- Closes a service opening in the round steel base of a robot, against feed dust and hands.
- The base is 920 mm in outside diameter, with an 8 mm wall.
- The opening is 240 mm high and spans 34° of the circumference. At least 70 mm of plain wall lies above and below it, and 100 mm to each side.
- No load but a knock from a boot or a pallet truck.
- Taken off by one person with a hand tool, a few times a season.
- Two per robot, 240 a year.

Sheet rolled to the base's own radius lies flat on the wall all round, and no frame is needed. I take 2 mm DC01, rolled to an inside radius of 460 mm. It is stiff enough in a curve and light to hold with one hand while the screws go in.

It laps the opening by 20 mm above and below and by 4° at each side, about 32 mm. The side laps are wider because the screws go there. Six M6 button screws stand in two upright rows, 2° outside the opening and 100 mm apart, so each has sheet on both sides and the rolled edges are drawn down on the wall. The holes are 6.6 mm.

Outline and holes are laser-cut flat, then the sheet is rolled and powder coated. The outer rim is broken by 0.4 mm first, since fingers grip it. There is no gasket, so fine dust can still creep in; water is not kept out.

CAD program (OpenSCAD, mm):

```openscad
// Hatch.

$fn = 96;

RIM_BREAK = 0.4;  // chamfer on the cut edges that a hand meets, ground by hand
COVER_T = 2;
DRUM_D = 920;
DRUM_FN = 720;
HATCH_HALF = 17;
HATCH_H = 240;
HATCH_LAP = 2;
HATCH_RIM = 20;
HATCH_SCREW_D = 6.6;
HATCH_SCREW_ANGLES = [-(HATCH_HALF + HATCH_LAP), HATCH_HALF + HATCH_LAP];
HATCH_SCREW_ROWS = [-100, 0, 100];

eps = 0.01;
r0 = DRUM_D / 2;
r1 = r0 + COVER_T;
half_h = HATCH_H / 2 + HATCH_RIM;
half_angle = HATCH_HALF + 2 * HATCH_LAP;

// The curved plate, with its top and bottom outer edges chamfered
module plate() {
    rotate([0, 0, -half_angle])
        rotate_extrude(angle = 2 * half_angle, $fn = DRUM_FN)
            polygon([
                [r0, -half_h],
                [r1 - RIM_BREAK, -half_h],
                [r1, -half_h + RIM_BREAK],
                [r1, half_h - RIM_BREAK],
                [r1 - RIM_BREAK, half_h],
                [r0, half_h]
            ]);
}

// Cuts the chamfer on the upright outer edge at +half_angle
module side_break() {
    rotate([0, 0, half_angle])
        linear_extrude(height = 2 * half_h + 2, center = true)
            polygon([
                [r1 - RIM_BREAK - eps, eps],
                [r1 + eps, -RIM_BREAK - eps],
                [r1 + eps, eps]
            ]);
}

module screw_holes() {
    for (a = HATCH_SCREW_ANGLES, z = HATCH_SCREW_ROWS)
        rotate([0, 0, a])
            translate([r1 - 2 * COVER_T, 0, z])
                rotate([0, 90, 0])
                    cylinder(d = HATCH_SCREW_D, h = 2 * COVER_T + 1);
}

module hatch() {
    difference() {
        plate();
        side_break();
        mirror([0, 1, 0]) side_break();
        screw_holes();
    }
}

hatch();
```
